Halfway along a drone's motor track, a brace holds two rails upright on the guard plate. Measure x from the track's middle and h from the plate, in mm.
- The plate's posts take M3 button-head screws at x = ±42.
- Rails: 3 thick, inner faces at x = ±17.5, lower edges at h 20. An M3 x 8 countersunk screw comes through each from outside at h 28.
- The second rail must drop in loosely and be screwed up later.
- Printed covers enclose the rails. They leave a slot 6.8 wide for the brace and, outside the rails, room only up to h 24.5.
- Motor leads pass on both faces between h 11 and 18.5, and need something to be tied to.
- Landing puts 100 N towards the plate on one rail while the other pulls away with 20 N.
- 800 a year, light.

All the features lie in one profile, so I cut it from 6 mm plate in 7075-T6 and drill and tap it in a jig. Six millimetres passes the covers' slot with 0.8 to spare.

A flat bar 92 mm long and 3 mm high lies on the guard plate and takes the post screws. Each arm's root stands at x = 37.5, so its 1.6 mm radius runs out at x = 38.75, 0.4 mm short of the 5.7 mm head; the play in the 3.4 mm hole can take 0.2 mm of that. With the root 1 mm further out, the radius would run 0.6 mm under the head, which then wouldn't seat flat. Inclined arms rise to two slots 3.3 mm wide, so a 3 mm rail drops in with 0.3 mm of play. The inner post of each slot stands 31.5 mm high and carries the M3 thread. The outer lip only guides the rail and stops at h 24, under the cover.

The bar's outer end presses on its post with about 67 N, 4.5 mm from the arm's root: 302 N mm on 9 mm³, or 34 MPa. Windows save mass and leave a cross in the middle, round which the leads are tied.

The model, in CadQuery:

```python
"""Cross brace. Lies flat: x across the track, y its height."""

import math
import cadquery as cq

MID_POST_X = 42
M3 = 3
M3_CLEAR = 3.4
RAIL_T = 3
RAIL_IN = 17.5
RAIL_ARCH = 20
RAIL_R = 1.6
TRACK_SCREW_H = 28
BRACE_T, BRACE_FOOT, BRACE_BAR, BRACE_TOP, BRACE_IN, BRACE_OUT = 6, 46, 3, 31.5, 12, 23.5
BRACE_LIP, BRACE_PLAY = 24, 0.3  # the outer lip only guides the rail, which is screwed to the inner post
BRACE_ARM = [(37.5, BRACE_BAR), (36.5, 7), (BRACE_OUT, 20)]  # the root's radius ends 0.4 short of the post screw's head
BRACE_WINDOWS = [[(17, 3), (34, 3), (33, 6), (21.5, 16.5), (17, 16.5)], [(12, 7.5), (12, 20), (3, 14)]]
BRACE_CROSS = (11.5, 16.5, 23)  # heights of the cross: under and over its middle, and 1.5 below the top of its arms' ends
SIDES = (-1, 1)


def both(x, y):
    return [(s * x, y) for s in SIDES]


def symmetric(points):
    """A right half and its mirror image, as one outline."""
    return list(points) + [(-x, y) for x, y in reversed(points) if x]


def polygon(points, radius=0):
    body = cq.Workplane("XY").workplane(offset=-BRACE_T / 2).polyline(points).close().extrude(BRACE_T)
    return body.edges("|Z").fillet(radius) if radius else body


under, over, arm = BRACE_CROSS
corners = [*BRACE_ARM, (BRACE_IN, arm + 1.5), (0, over)]
brace = (
    polygon(symmetric([(BRACE_FOOT, 0), (BRACE_FOOT, BRACE_BAR), *BRACE_ARM, (BRACE_OUT, BRACE_TOP), (BRACE_IN, BRACE_TOP), (BRACE_IN, arm + 1.5), (0, over)]))
    .edges("|Z")
    .filter(lambda e: any(math.dist((abs(e.Center().x), e.Center().y), c) < 0.01 for c in corners))
    .fillet(RAIL_R)
    .pushPoints(both(RAIL_IN + (RAIL_T + BRACE_PLAY) / 2, BRACE_TOP))
    .slot2D(2 * (BRACE_TOP - RAIL_ARCH + BRACE_PLAY) + RAIL_T + BRACE_PLAY, RAIL_T + BRACE_PLAY, 90)
    .cutThruAll()
    .pushPoints(both(BRACE_OUT, BRACE_LIP))
    .rect(2 * (BRACE_OUT - RAIL_IN - 1), BRACE_TOP, centered=(True, False))
    .cutThruAll()
)
for window in BRACE_WINDOWS:
    for s in SIDES:
        brace = brace.cut(polygon([(s * x, h) for x, h in window], RAIL_R))
brace = brace.cut(polygon(symmetric([(BRACE_IN + 1, BRACE_BAR), (0, under)]), RAIL_R))

post_holes = cq.Workplane("XZ").pushPoints(both(MID_POST_X, 0)).circle(M3_CLEAR / 2).extrude(-BRACE_BAR)
track_screws = cq.Workplane("YZ").workplane(offset=-BRACE_OUT).center(TRACK_SCREW_H, 0).circle(M3 / 2).extrude(2 * BRACE_OUT)

result = brace.cut(post_holes).cut(track_screws)
```
